- Job: shut a motor's encoder off from coolant and dust, and carry the signal connector.
- Datum: the joint face on the rear bracket and the shaft's axis; z points rearward.
- Bracket: bore 92 H7, 5.5 mm deep; four M4 threads at radius 52, 35° above and below horizontal on both sides.
- Connector: faces up, centred at z = 19, gasket seat 66 above the axis; flange 38 square, four M3 screws 29.4 apart; barrel 28.4 in diameter, with solder cups reaching 10 mm below the flange.
- Inside: a circuit board 62 in diameter at z = 15.5 to 17.1, and wires looping back to z = 35 and up to the connector.
- The cable shield needs an M3 earth point inside.
- IP67, 40 °C ambient; taken off for service.
- Quantity: 20,000 a year.

A drum with a tower on top encloses the board and lifts the connector to its seat. A380 die casting forms both: the drum's core draws forward, and one slide draws the tower's room upward.

- The drum is 85 mm across with side walls from 2.8 mm. Its inside ends at z = 37.5, behind the wire loops.
- The tower is 42 mm wide round a 33 mm room, which leaves a screw boss in each corner for the connector.
- A 5 mm spigot, turned to js7, centres the cover and carries an O-ring in a groove 1.53 mm deep.
- The flange is 3.5 mm thick, with an ear at each M4 screw, outside the seal.
- The shield's lug sits on a boss on the back wall. Its thread stops 3.5 mm short of the outside, so it opens no leak.
- Five fins a side and three short ribs in each quarter run along the drum.

CAD program (CadQuery, mm):

```python
"""Encoder cover."""

import math
import cadquery as cq

SQUARE = 130
STOCK = 0.6  # left on die castings for machining
SPIGOT_PLAY = 0.04
GROOVE_W = 2.65
GROOVE_DEPTH = 1.55
GROOVE_LAND = 1.2
COVER_X, COVER_L, COVER_WALL = 121, 40, 2.5
SEAT_R, SEAT_EAR_R = 50, 5.5
COVER_SCREW_R, COVER_SCREW_ANGLE = 52, 35
COVER_REGISTER, COVER_SPIGOT_L = 92, 5
COVER_FLANGE_T, DRUM_R = 3.5, 42.5
COVER_FINS, COVER_FIN_PITCH, COVER_FIN_T, COVER_FIN_TIP, COVER_FIN_BLEND = 5, 9, 3.4, 48, 3
COVER_RIB_ANGLES, COVER_RIB_T, COVER_BACK_RIB_H = (36, 46, 56), 3, 1
TOWER_W, TOWER_TOP = 42, 66
SHIELD_AT, SHIELD_SEAT = (-12, 10), 30  # a boss inside the cover's back takes the shield's lug
SIGNAL_X, SIGNAL = 140, (38, 29.4, 31.75, 28.4)  # 20-29, thread 1 1/4-18 UNEF
TOWER_ROOM = 33


def polar(r, angle):
    return r * math.cos(math.radians(angle)), r * math.sin(math.radians(angle))


def mirrored(angle):
    """An angle in all four quarters."""
    return angle, 180 - angle, 180 + angle, 360 - angle


def outline(points):
    """A closed outline on XZ through (u, v) or (u, v, corner radius)."""
    sketch = cq.Sketch().polygon([p[:2] for p in (*points, points[0])])
    for u, v, radius in (p for p in points if len(p) == 3):
        sketch.reset().vertices(cq.selectors.NearestToPointSelector((u, v, 0))).fillet(radius)
    return cq.Workplane("XZ").placeSketch(sketch.reset())


def turned(points):
    """A turned shape, from half of its section as (radius, z)."""
    return outline(points).revolve(360, (0, 0, 0), (0, 1, 0))


def rounded(plate, radius, r=None):
    """The outline of a plate's top, its corners rounded: all of them, or those on the circle r."""
    top = plate.faces(">Z").val()
    corners = [
        v for v in top.Vertices()
        if r is None or (abs(v.Y) > 1 and abs(math.hypot(v.X, v.Y) - r) < 0.01)
    ]
    return cq.Workplane("XY").add(top.fillet2D(radius, corners).outerWire()).toPending()


def spigot(register, root, tip):
    """A spigot from its root to its tip: O-ring groove and lead-in, as (radius, z)."""
    r, way = (register - SPIGOT_PLAY) / 2, math.copysign(1, tip - root)
    floor, near, far = register / 2 - GROOVE_DEPTH, root + way * GROOVE_LAND, root + way * (GROOVE_LAND + GROOVE_W)
    return [(r, root), (r, near), (floor, near), (floor, far), (r, far), (r, tip - way * 0.5), (r - 0.5, tip)]


def cored_room(size, pitch, boss):
    """The room under a receptacle: a square with a screw boss in each corner."""
    plate = (
        cq.Workplane("XY")
        .rect(size, size)
        .extrude(-1)
        .cut(cq.Workplane("XY").workplane(offset=-2).rarray(pitch, pitch, 2, 2).circle(boss).extrude(3))
    )
    return rounded(plate, 2)


COVER_SCREWS = [polar(COVER_SCREW_R, a) for a in mirrored(COVER_SCREW_ANGLE)]
SHIELD_THREAD_L = 6.5
RECEPTACLE_THREAD_L = 7.2


def seat_outline():
    """The round seat of the encoder cover with its four ears."""
    plate = (
        cq.Workplane("XY")
        .circle(SEAT_R)
        .extrude(-1)
        .pushPoints(COVER_SCREWS)
        .circle(SEAT_EAR_R)
        .extrude(-1)
    )
    return rounded(plate, 2, SEAT_R)


def cover_room():
    """The inside of the drum."""
    tip, ring, drum = -COVER_SPIGOT_L - STOCK, COVER_REGISTER / 2 - 3.6, DRUM_R - 2.8
    room = turned([
        (0, tip), (ring, tip), (ring - 0.4, 0, 1), (drum, 0, 1),
        (drum - 1, COVER_L - COVER_WALL, 2), (0, COVER_L - COVER_WALL),
    ])
    boss = cq.Solid.makeCone(3.3, 3.8, COVER_L - COVER_WALL - SHIELD_SEAT, cq.Vector(*SHIELD_AT, SHIELD_SEAT))
    return room.cut(cq.Workplane(obj=boss))


def tower_room():
    """The inside of the tower, drawn out upward by a slide."""
    return (
        cored_room(TOWER_ROOM, SIGNAL[1], 3.2)
        .extrude(TOWER_TOP - DRUM_R + 12, taper=1.8)
        .rotate((0, 0, 0), (1, 0, 0), 90)
        .translate((0, TOWER_TOP + 2, SIGNAL_X - COVER_X))
    )


def cover_casting():
    face, tip = -STOCK, -COVER_SPIGOT_L - STOCK
    body = (
        cq.Workplane("XY")
        .circle(DRUM_R)
        .extrude(-1)
        .pushPoints([(0, (TOWER_TOP + 1) / 2)])
        .rect(TOWER_W, TOWER_TOP + 1)
        .extrude(-1)
        .rarray(1, COVER_FIN_PITCH, 1, COVER_FINS)
        .slot2D(2 * COVER_FIN_TIP, COVER_FIN_T)
        .extrude(-1)
    )
    for angle in COVER_RIB_ANGLES:
        for way in (angle, -angle):
            body = body.pushPoints([(0, 0)]).slot2D(2 * COVER_FIN_TIP - 1.5, COVER_RIB_T, way).extrude(-1)
    casting = rounded(body, 0.6, DRUM_R).extrude(COVER_L - face, taper=0.8).translate((0, 0, face))

    # the side fins run on across the back
    back_ribs = (
        cq.Workplane("XY")
        .workplane(offset=COVER_L)
        .rarray(1, COVER_FIN_PITCH, 1, COVER_FINS)
        .slot2D(2 * COVER_FIN_TIP - 1.4, COVER_FIN_T - 1.4)
        .extrude(COVER_BACK_RIB_H, taper=8)
    )
    casting = casting.union(back_ribs)

    end, edge = COVER_L + COVER_BACK_RIB_H, COVER_FIN_TIP - 0.5
    blend = outline([
        (edge - 6, end + 0.2), (edge - 0.3, end - 0.2, COVER_FIN_BLEND), (edge + 0.6, end - 8),
        (edge + 3, end - 8), (edge + 3, end + 0.2),
    ]).extrude(COVER_FINS * COVER_FIN_PITCH / 2, both=True)
    for side in (0, 180):  # rounds the fins' ends
        casting = casting.cut(blend.rotate((0, 0, 0), (0, 0, 1), side))

    seat = seat_outline().extrude(COVER_FLANGE_T - face, taper=2.4).translate((0, 0, face))
    root = turned([(0, tip), (COVER_REGISTER / 2 + 0.5, tip), (COVER_REGISTER / 2 + 0.8, face), (0, face)])
    return casting.union(seat).union(root).cut(cover_room()).cut(tower_room())


COVER_SPIGOT = spigot(COVER_REGISTER, 0, -COVER_SPIGOT_L)

machined = turned([(SQUARE, 0), *COVER_SPIGOT, (0, -COVER_SPIGOT_L), (0, -10), (SQUARE, -10)])
tower_end = (
    cq.Workplane("XY")
    .box(2 * TOWER_W, 10, 3 * COVER_L, centered=(True, False, True))
    .translate((0, TOWER_TOP, 0))
)
screw_holes = (
    cq.Workplane("XY")
    .pushPoints(COVER_SCREWS)
    .circle(2.25)
    .extrude(COVER_FLANGE_T + 1, both=True)
)
# the signal receptacle's seat, on the cover
receptacle_holes = (
    cq.Workplane("XZ", origin=(0, TOWER_TOP, SIGNAL_X - COVER_X))
    .rarray(SIGNAL[1], SIGNAL[1], 2, 2)
    .circle(1.5)
    .extrude(RECEPTACLE_THREAD_L)
)
shield_hole = (
    cq.Workplane("XY", origin=(*SHIELD_AT, SHIELD_SEAT))
    .circle(1.5)
    .extrude(SHIELD_THREAD_L)
)

cover = (
    cover_casting()
    .cut(machined)
    .cut(tower_end)
    .cut(screw_holes)
    .cut(receptacle_holes)
    .cut(shield_hole)
)

result = cover
```
